A rover's forward camera has to be held on the front wall of its electronics box, and its tilt set by hand. The wall is 1.2 mm plastic and leans outward by 5.6°. From the lower of two M3 bolt holes, measured up the wall, the second hole is 16 mm higher and the camera's pivot 41 mm higher, 10 mm out from the wall. The box lid's edge begins 33 mm above the lower hole and stands about 3 mm proud. The camera stands on a lug 6 mm thick, rounded to a 6 mm radius, with an M3 bolt across it. It weighs about 80 g, centred 42 mm above the pivot and 16 mm ahead of it, and is shaken with 6 g fore and aft and 9 g downward. Two mounts a year, for desert sun.

The shaking turns the camera about its pivot with roughly 4.7 N × 42 mm + 7 N × 16 mm = 0.31 N·m, and friction has to hold that. A fork grips the lug on both sides. At a friction of 0.3 and a mean radius of 4.3 mm, the M3 bolt must clamp with about 120 N, which it does easily.

The fork's gap is 6.2 mm and its cheeks are 3.9 mm thick, thin enough to close on the lug. Their root, 10 mm deep, sees about 3 MPa from the shaking. Each cheek also closes by 0.1 mm at the bolt, 13 mm above the root. With ASA's modulus of about 2000 MPa that adds 3 × 2000 × 3.9 × 0.1 / (2 × 13²) = 7 MPa, which makes about 10 MPa in all. The mount is printed standing in ASA, fork upward, so this acts across the layers, which hold some 15 MPa.

The base is a block 40 mm square and 14 thick, which spreads the load on the thin wall. Its bolt heads sink 5 mm. It ends below the lid's edge, and the fork stands 4 mm off the wall, so it clears the lid by about 1 mm.

The model, in FreeCAD:

```python
"""Camera mount. The origin lies on the wall's outer face, 12 below the lower bolt hole; z points up the wall and y into the box."""

import FreeCAD as App
import Part
from FreeCAD import Vector

M3_HOLE = 3.4
MOUNT_W = 40
MOUNT_L = 40
MOUNT_T = 14
MOUNT_BOLTS = (12, 28)
MOUNT_PIVOT = (-10, 53)
LUG_W = 6
FORK_GAP = 6.2
LUG_R = 6

half, fork, (y, z) = MOUNT_W / 2, LUG_W / 2 + 4, MOUNT_PIVOT
outline = [(7 - half, 0), (half - 7, 0), (half, 7), (half, MOUNT_L - 12), (half - 5, MOUNT_L), (5 - half, MOUNT_L), (-half, MOUNT_L - 12), (-half, 7)]
points = [Vector(px, 0, pz) for px, pz in outline]
mount = Part.Face(Part.makePolygon(points + points[:1])).extrude(Vector(0, -MOUNT_T, 0))

# fork for the camera's lug
outline = [(y - LUG_R, z), (y - LUG_R, MOUNT_L + 4), (-MOUNT_T, MOUNT_L), (y + LUG_R, MOUNT_L), (y + LUG_R, z)]
sides = Part.makePolygon([Vector(-fork, py, pz) for py, pz in outline])
top = Part.Arc(Vector(-fork, y + LUG_R, z), Vector(-fork, y, z + LUG_R), Vector(-fork, y - LUG_R, z)).toShape()
lugs = Part.Face(Part.Wire(sides.Edges + [top])).extrude(Vector(2 * fork, 0, 0))
mount = mount.fuse(lugs).removeSplitter()

cuts = [
    Part.makeCylinder(M3_HOLE / 2, 2 * fork + 2, Vector(-fork - 1, y, z), Vector(1, 0, 0)),
    Part.makeBox(FORK_GAP, MOUNT_W, MOUNT_W, Vector(-FORK_GAP / 2, y - MOUNT_W / 2, MOUNT_L)),
]
for h in MOUNT_BOLTS:
    cuts.append(Part.makeCylinder(M3_HOLE / 2, MOUNT_T + 2, Vector(0, -MOUNT_T - 1, h), Vector(0, 1, 0)))
    cuts.append(Part.makeCylinder(3.1, MOUNT_T - 9, Vector(0, -MOUNT_T, h), Vector(0, 1, 0)))
for tool in cuts:
    mount = mount.cut(tool)

result = mount.removeSplitter()
Part.show(result)
```
